Two aluminium castings of a servo motor meet behind its rear bearing, and a round cable leaves through the joint. One part must seal both against coolant and oil at up to 90 °C. Datum: motor axis, middle of the joint.

- The castings stop 0.8 mm apart.
- Outline: flats 39.4 mm from the axis, corners cut back through (39.4, 20.6), (26, 28.4), (26, 39.4); on the +y side a block up to y 49.3, 29.4 mm wide at its foot and 26 mm at its top.
- A platform 67 mm across passes through the middle.
- Metal stops cross the joint: 5.9 mm across at (±35.5, ±18.6), 5.2 mm at (±7.5, 45).
- Open screw pockets, 6.2 mm wide at (±21.3, ±34.8), must be covered.
- Cable 7.2 mm, along y, in a channel 8.8 mm across from y 37 outward. Two ribs run round the channel at y 40.5 and 45.5, 0.3 mm high and 1 mm wide, to grip the cable.
- Yearly need: 20,000.

A flat gasket and a separate cable bush would leave a leak where they meet, so I mould them as one piece in NBR, which stands oil. It is compression-moulded, with one side pin for the cable's bore.

The sheet is 1 mm thick and closes to 0.8 mm, a squeeze of 20 %. The grommet is 9.2 mm outside and 7.2 inside. Its 1 mm wall closes to 0.8 mm in the channel, the same squeeze as the sheet's. Under the two ribs it closes to 0.5 mm, a squeeze of 50 %: there it grips the cable, and the lengths beside the ribs do the sealing. It starts at y 37.2 and ends 0.6 mm short of the block's top.

The outline follows the castings. The bore is 69 mm, 1 mm clear of the platform all round, and leaves a band of about 3 mm between itself and the screw pockets. Holes for the metal stops are 0.1 mm larger than the stops, so that the rubber isn't caught under them.

The part in OpenSCAD (millimetres):

```openscad
// Cover gasket. Flat gasket with the encoder cable's grommet moulded on; z = 0 is its middle.

$fn = 192;
eps = 0.01;

// at the frame's rear end
BODY_HALF = 39;
FLAT_HALF = 25.6;
SIDE_HALF = 20.4;
GROOVE_SLOPE = 30;
GROOVE_R = 4.5;
EDGE_R = 1;
SEAM_GROW = 0.4; // the draft makes the body so much fuller at the gasket
COVER_SCREW_X = 35.5;
COVER_SCREW_Y = 18.6;
CLAMP_SCREW_X = 7.5;
CLAMP_SCREW_Y = 45;
BLOCK_TOP = 49.3;
BLOCK_HALF = 13;
BLOCK_FOOT_HALF = 14.7;
BLOCK_R = 1.5;
BLOCK_BLEND = 2.2;
CABLE_D = 7.2;
CHANNEL_END = 37;
// stops under the screws that hold the gasket's squeeze to 20 %
LAND_D = 5.9;
CLAMP_LAND_D = 5.2;
GASKET_T = 1;
GASKET_BORE = 69;
GROMMET_D = 9.2;

function four(x, y) = [[x, y], [-x, y], [-x, -y], [x, -y]];

COVER_SCREWS = four(COVER_SCREW_X, COVER_SCREW_Y);
CLAMP_SCREWS = [for (side = [1, -1]) [side * CLAMP_SCREW_X, CLAMP_SCREW_Y]];
LANDS = [[COVER_SCREWS, LAND_D], [CLAMP_SCREWS, CLAMP_LAND_D]];

function reversed(list) = [for (i = [len(list) - 1 : -1 : 0]) list[i]];
function xy(c) = [c[0], c[1]];
function unit(v) = v / norm(v);

// The arc of radius r that rounds corner p between its neighbours a and b.
function corner_arc(a, p, b, r, steps = 24) =
    let (
        u = unit(a - p),
        v = unit(b - p),
        angle = acos(u * v),
        centre = p + unit(u + v) * r / sin(angle / 2),
        from = p + u * r / tan(angle / 2) - centre,
        start = atan2(from[1], from[0]),
        turn = (u[1] * v[0] - u[0] * v[1] > 0 ? 1 : -1) * (180 - angle)
    )
    [for (i = [0 : steps])
        centre + r * [cos(start + turn * i / steps), sin(start + turn * i / steps)]];

// A face through corners [x, y, radius].
module rounded(corners) {
    n = len(corners);
    polygon([
        for (i = [0 : n - 1])
            each corner_arc(xy(corners[(i + n - 1) % n]), xy(corners[i]),
                            xy(corners[(i + 1) % n]), corners[i][2])
    ]);
}

// The body's section with the cable block, so much fuller than at the frame's rear end.
module body_outline(grow) {
    half = BODY_HALF + grow;
    flat = FLAT_HALF + grow;
    side = SIDE_HALF + grow * tan(45 - GROOVE_SLOPE / 2);
    root = side + (half - flat) * tan(GROOVE_SLOPE);
    right = [[half, side, EDGE_R + grow], [flat, root, GROOVE_R - grow], [flat, half, EDGE_R + grow]];
    lug = [[BLOCK_FOOT_HALF, half, BLOCK_BLEND], [BLOCK_HALF, BLOCK_TOP, BLOCK_R]];
    half_upper = concat(right, lug);
    upper = concat(half_upper, [for (c = reversed(half_upper)) [-c[0], c[1], c[2]]]);
    lower = concat([for (c = right) [-c[0], -c[1], c[2]]],
                   [for (c = reversed(right)) [c[0], -c[1], c[2]]]);
    rounded(concat(upper, lower));
}

module along_cable() {
    translate([0, CHANNEL_END + 0.2, 0])
        rotate([-90, 0, 0])
            children();
}

module gasket() {
    difference() {
        union() {
            linear_extrude(height = GASKET_T, center = true)
                difference() {
                    body_outline(SEAM_GROW);
                    circle(d = GASKET_BORE);
                    for (land = LANDS, place = land[0])
                        translate(place)
                            circle(r = land[1] / 2 + 0.05);
                }
            along_cable()
                cylinder(d = GROMMET_D, h = BLOCK_TOP - CHANNEL_END - 0.8);
        }
        along_cable()
            cylinder(d = CABLE_D, h = 2 * (BLOCK_TOP - CHANNEL_END + 1), center = true);
    }
}

gasket();
```
